This part takes thrust from a ball nut inside a slotted tube to the carriage outside: 790 N, reversing, without play. It also keeps the nut from turning with the screw, against 1.4 N m. 400 a year.

Datum: x from the rail's middle, z from the screw's axis, y from the carriage's middle.
- Nut at x = 4: M20 × 1, thread 10 long, shoulder at y = -25. It is greased at its threaded end, in any position; a felt ring 18 × 4 seals the 12 mm screw behind.
- Tube: 27 mm bore, 6 mm slot, outer face x = 22.5. At the far end of the travel the nut seat's back end, y = 53, stops on a polyurethane buffer in the bore, 24 mm outside and 16 mm inside.
- Carriage: underside z = 22; pocket 12 × 62 mm, corners R4.5, centred on x = 31.5, roof z = 38. An M4 screw comes down at x = 33.5; M10 set screws press along y at x = 31, z = 32.5.
- A 12 mm sealing band passes through, crest at x = 31.15, over a saddle resting at x = 28.5. End caps need a channel 12.6 wide to x = 36.5, y = ±53, and M3 screws at y = ±24.

Reversing thrust would work any joint loose, so nut seat, fin and driver are one piece of 6063-T6. One section holds all three: it is extruded, sawn to 106 mm and milled.

The octagonal nut seat has at least 0.5 mm all round in the bore. The fin is 5 mm thick, with 0.5 mm on each side in the slot, and 42 long. At its outer end it bends with 790 × 19 = 15 N m, or 10 MPa. The screw's torque bends it across its thickness with 1.4 N m, or 8 MPa more, so its corners see 18 MPa, which is little for 6063-T6. It ends in a bridge across the band's channel. The bridge has R3 at its ends and the fin R0.8 along its root, because the reversing load passes there.

The thrust also yaws the part with 790 × 27 = 21 N m. The lug is therefore a key, 54 mm long and 0.03 mm narrower than the pocket, and it seats on the pocket's roof.

Grease enters from a boss under the driver. A 2.5 mm duct, drilled at 45° through the thread's mouth, needs no plug.

The part in CadQuery (millimetres):

```python
"""Nut carrier. Carrier, fin and driver in one piece: no joint lies between the nut and the lug."""

import math
import cadquery as cq

PITCH = {3: 0.5, 4: 0.7, 6: 1.0, 10: 1.5, 20: 1.0}
CLEARANCE = {3: 3.4, 4: 4.5}
TAP_RUN_OUT = 3  # pitches of core hole under a blind thread
DRILL_ANGLE = 140
LEAD_IN = 0.3  # chamfer of tapped and reamed mouths
EDGE = 0.5  # chamfer of bores, spigots and edges that show
AXIS_X = 4  # the screw lies toward the slot
RECESS_W = 12.6
CARRIAGE_L = 106
WING_IN = 23
HANGER_X = 33.5
HANGER_THREAD_DEPTH = 11
POCKET_X = 31.5
POCKET_W = 12
POCKET_TOP = 38
LUG_W, LUG_L, LUG_R = POCKET_W - 0.03, 54, 2  # a key in the pocket, whose walls take the yaw of the thrust
DRIVER_OUT, DRIVER_TOP, DRIVER_BOTTOM = 39.5, 21.5, -8.5
DRIVER_FLOOR, TUNNEL_R = 36.5, 0.4  # of the band's channel
WIPER_SCREW_AT = 24
WIPER_SINK = 1.7
NUT_THREAD_D = 20
CARRIER_AF = 24
CARRIER_FRONT = -25
CARRIER_BORE_D = 14
CARRIER_BEVEL, CARRIER_THREAD_DEPTH, CARRIER_CORE_DEPTH = 7, 11.5, 17
FIN_T, FIN_L, FIN_R, BRIDGE_OUT = 5, 42, 3, 28.5  # the fin ends in a bridge between the walls of the band's channel
BRIDGE_R, FIN_ROOT_R = 3, 0.8  # the roots that the thrust reverses through: bridge to those walls, fin to bridge
DUCT_D, DUCT_ANGLE, DUCT_MOUTH, GREASE_THREAD_DEPTH = 2.5, 45, (AXIS_X + (NUT_THREAD_D - PITCH[NUT_THREAD_D]) / 2, -11), 5
GREASE_X, GREASE_Z, GREASE_BOSS_L = (WING_IN + BRIDGE_OUT) / 2, DRIVER_BOTTOM - 2.5, 8  # the nipple's boss
DUCT_L = (GREASE_X - DUCT_MOUTH[0]) / math.cos(math.radians(DUCT_ANGLE))
GREASE_Y = DUCT_MOUTH[1] + DUCT_L * math.sin(math.radians(DUCT_ANGLE))
SCREW_WIPER_D = 18
SCREW_WIPER_L = 4


def turned(points):
    """A body of revolution about z from its (radius, z) outline."""
    return cq.Workplane("XZ").polyline(points).close().revolve(360, (0, 0, 0), (0, 1, 0))


def point_length(d):
    return d / 2 / math.tan(math.radians(DRILL_ANGLE / 2))


def core_depth(d, depth):
    return depth + TAP_RUN_OUT * PITCH[d]


def tapped_hole(d, depth):
    """A blind thread with its lead-in, and the core hole under it."""
    r, core, floor = d / 2, (d - PITCH[d]) / 2, core_depth(d, depth)
    return turned([(0, 0), (r + LEAD_IN, 0), (r, -LEAD_IN), (r, -depth), (core, -depth), (core, -floor), (0, -floor - point_length(2 * core))])


def drilled_hole(d, depth):
    """A blind hole that ends in the drill's point."""
    return turned([(0, 0), (d / 2, 0), (d / 2, -depth), (0, -depth - point_length(d))])


def bore(d, depth, lead_in):
    """A flat-bottomed or through bore."""
    return turned([(0, 0), (d / 2 + lead_in, 0), (d / 2, -lead_in), (d / 2, -depth), (0, -depth)])


def nut_bore():
    """The nut's thread, its core and the screw wiper's seat, one behind the other."""
    r, core, wiper = NUT_THREAD_D / 2, (NUT_THREAD_D - PITCH[NUT_THREAD_D]) / 2, SCREW_WIPER_D / 2
    floor = CARRIER_CORE_DEPTH + SCREW_WIPER_L
    return turned([
        (0, 0), (r + LEAD_IN, 0), (r, -LEAD_IN), (r, -CARRIER_THREAD_DEPTH),
        (core, -CARRIER_THREAD_DEPTH), (core, -CARRIER_CORE_DEPTH),
        (wiper, -CARRIER_CORE_DEPTH), (wiper, -floor), (0, -floor),
    ])


side = AXIS_X + CARRIER_AF / 2

# the nut's seat
seat = (
    cq.Workplane("XZ", origin=(AXIS_X, CARRIER_FRONT, 0))
    .rect(CARRIER_AF, CARRIER_AF)
    .extrude(CARRIER_FRONT - CARRIAGE_L / 2)
    .edges("|Y")
    .chamfer(CARRIER_BEVEL)
    .faces("<Y")
    .workplane()
    .hole(CARRIER_BORE_D)
)

# the fin, and the driver with the band's tunnel
fin = cq.Workplane(origin=(side, 0, 0)).box(WING_IN - side, CARRIAGE_L, FIN_T, centered=(False, True, True))
tunnel = (
    cq.Workplane(origin=(BRIDGE_OUT, 0, 0))
    .box(DRIVER_FLOOR - BRIDGE_OUT, CARRIAGE_L, RECESS_W, centered=(False, True, True))
    .edges("|Y")
    .fillet(TUNNEL_R)
)
driver = (
    cq.Workplane(origin=(WING_IN, 0, DRIVER_BOTTOM))
    .box(DRIVER_OUT - WING_IN, CARRIAGE_L, DRIVER_TOP - DRIVER_BOTTOM, centered=(False, True, False))
    .union(fin)
    .edges(cq.selectors.BoxSelector((WING_IN - 1, -1, -FIN_T), (WING_IN + 1, 1, FIN_T)))
    .fillet(FIN_ROOT_R)
    .cut(tunnel)
)

# before and behind the fin, the web is cut away
web = (
    cq.Workplane(origin=(side, 0, 0))
    .rarray(1, FIN_L + CARRIAGE_L, 1, 2)
    .box(BRIDGE_OUT + 2 * FIN_R - side, CARRIAGE_L, FIN_T + 2 * FIN_ROOT_R, centered=(False, True, True))
    .edges("|Z")
    .fillet(FIN_R)
)
# and the band's channel is open toward the slot
channel = (
    cq.Workplane(origin=(side + FIN_R, 0, 0))
    .rarray(1, FIN_L + CARRIAGE_L, 1, 2)
    .box(BRIDGE_OUT - side, CARRIAGE_L, RECESS_W, centered=(False, True, True))
    .edges("|X")
    .fillet(BRIDGE_R)
)

lug = (
    cq.Workplane(origin=(POCKET_X, 0, DRIVER_TOP))
    .box(LUG_W, LUG_L, POCKET_TOP - DRIVER_TOP, centered=(True, True, False))
    .edges("|Z")
    .fillet(LUG_R)
    .faces(">Z")
    .edges()
    .chamfer(EDGE)
)

carrier = seat.union(driver).cut(web).cut(channel).union(lug)
carrier = carrier.cut(tapped_hole(4, HANGER_THREAD_DEPTH).translate((HANGER_X, 0, POCKET_TOP)))

wiper_hole = bore(CLEARANCE[3], DRIVER_OUT - DRIVER_FLOOR, WIPER_SINK).rotate((0, 0, 0), (0, 1, 0), 90)
for k in (-1, 1):
    carrier = carrier.cut(wiper_hole.translate((DRIVER_OUT, k * WIPER_SCREW_AT, 0)))

carrier = carrier.cut(nut_bore().rotate((0, 0, 0), (1, 0, 0), 90).translate((AXIS_X, CARRIER_FRONT, 0)))

grease_at = (GREASE_X, GREASE_Y, GREASE_Z)
boss = cq.Workplane(origin=grease_at).box(
    BRIDGE_OUT - WING_IN, GREASE_BOSS_L, DRIVER_BOTTOM - GREASE_Z, centered=(True, True, False)
)
carrier = carrier.union(boss)
for hole in (bore(3, GREASE_THREAD_DEPTH, LEAD_IN), drilled_hole(DUCT_D, DUCT_D / 2 - GREASE_Z)):
    carrier = carrier.cut(hole.rotate((0, 0, 0), (1, 0, 0), 180).translate(grease_at))

# drilled through the thread's mouth, so it needs no plug
duct = (
    drilled_hole(DUCT_D, DUCT_L + DUCT_D - EDGE)
    .translate((0, 0, DUCT_D))
    .rotate((0, 0, 0), (0, 1, 0), -90)
    .rotate((0, 0, 0), (0, 0, 1), DUCT_ANGLE)
    .translate((*DUCT_MOUTH, 0))
)
carrier = carrier.cut(duct)

result = carrier
```
